- Job: one of two plates on each side that hang a robot's digging head on its suction box. Two 20 mm pins pass through this plate, a 12 mm lug of the box, and an outer plate.
- Datum: the axis of the head's rolled hood, outside radius 158 mm. The plate stands upright on the hood.
- Pins: 196 mm behind and 96 mm above the axis; 151 mm behind and 104 mm above.
- The second pin's keeper needs an M6 thread 19.2 mm in front of that pin and 16.1 mm above it. The screw has 8 mm left for it.
- The box's flat roof lies 69 mm above the axis, from 144 mm back.
- Load: up to 6 kN at each hole, with the lift cylinder at its full 14 MPa and the suction box caught.
- Silt and water; 60 a year.

The load lies in the plane of the plate, so a flat profile does the work: laser-cut from 8 mm 304. At 6 kN a 20 mm pin presses on it with 6,000 / (20 × 8) = 38 MPa. The same 8 mm takes the keeper's M6 screw in full, so no nut is needed.

The front edge follows the hood's 158 mm radius over 27°, which gives a long weld close to the pins. From there the plate narrows to a rounded nose about the rear pin, with at least 12 mm of metal round the hole. The lower edge stays 5 mm above the box's roof. The thinnest place is under the front pin, with 9.8 mm. Tearing out there would put 6,000 / (2 × 9.8 × 8) = 38 MPa of shear on the plate.

Two pins must enter three plates at once, and welding moves them. So both holes are drilled and reamed in line after welding; only the thread is made in the loose plate.

CAD program (CadQuery, mm):

```python
"""Inner lug. x runs to the rear and y up; the origin lies 430 mm behind the hood's axis and 120 mm below it."""

from math import cos, radians, sin
import cadquery as cq

PIVOT = (-234, 216)
LOCK_PIN = (-279, 224)
PIN_D = 20
FLAG_REACH = 25
CHEEK_T = 8
LOCK_FLAG = 140
HOOD_AT = (-430, 120)
HOOD_R = 158


def polar(r, angle, centre=(0, 0)):
    return centre[0] + r * cos(radians(angle)), centre[1] + r * sin(radians(angle))


PIVOT_NOSE = [(PIVOT[0] + 23, PIVOT[1] + 12), (PIVOT[0] + 23, PIVOT[1] - 22), (PIVOT[0] - 14, PIVOT[1] - 22), polar(HOOD_R - 1, 35, HOOD_AT)]

lug = (
    cq.Workplane("XY")
    .polyline([polar(HOOD_R - 1, 62, HOOD_AT), polar(HOOD_R + 8, 62, HOOD_AT), (PIVOT[0] - 10, PIVOT[1] + 34), *PIVOT_NOSE, HOOD_AT])
    .close()
    .extrude(CHEEK_T)
)

# the three rounded corners of the nose
lug = (
    lug.edges("|Z")
    .edges(cq.selectors.BoxSelector((PIVOT[0] - 15, PIVOT[1] - 23, -1), (PIVOT[0] + 24, PIVOT[1] + 13, CHEEK_T + 1)))
    .fillet(20)
)

# the seat over the hood
lug = lug.cut(cq.Workplane("XY").moveTo(*HOOD_AT).circle(HOOD_R).extrude(CHEEK_T))

# pin holes, and the M6 thread for the lock flag
lug = lug.faces(">Z").workplane(origin=(0, 0, 0)).pushPoints([PIVOT, LOCK_PIN]).hole(PIN_D)
lug = lug.faces(">Z").workplane(origin=(0, 0, 0)).pushPoints([polar(FLAG_REACH, LOCK_FLAG, LOCK_PIN)]).hole(6)

result = lug
```
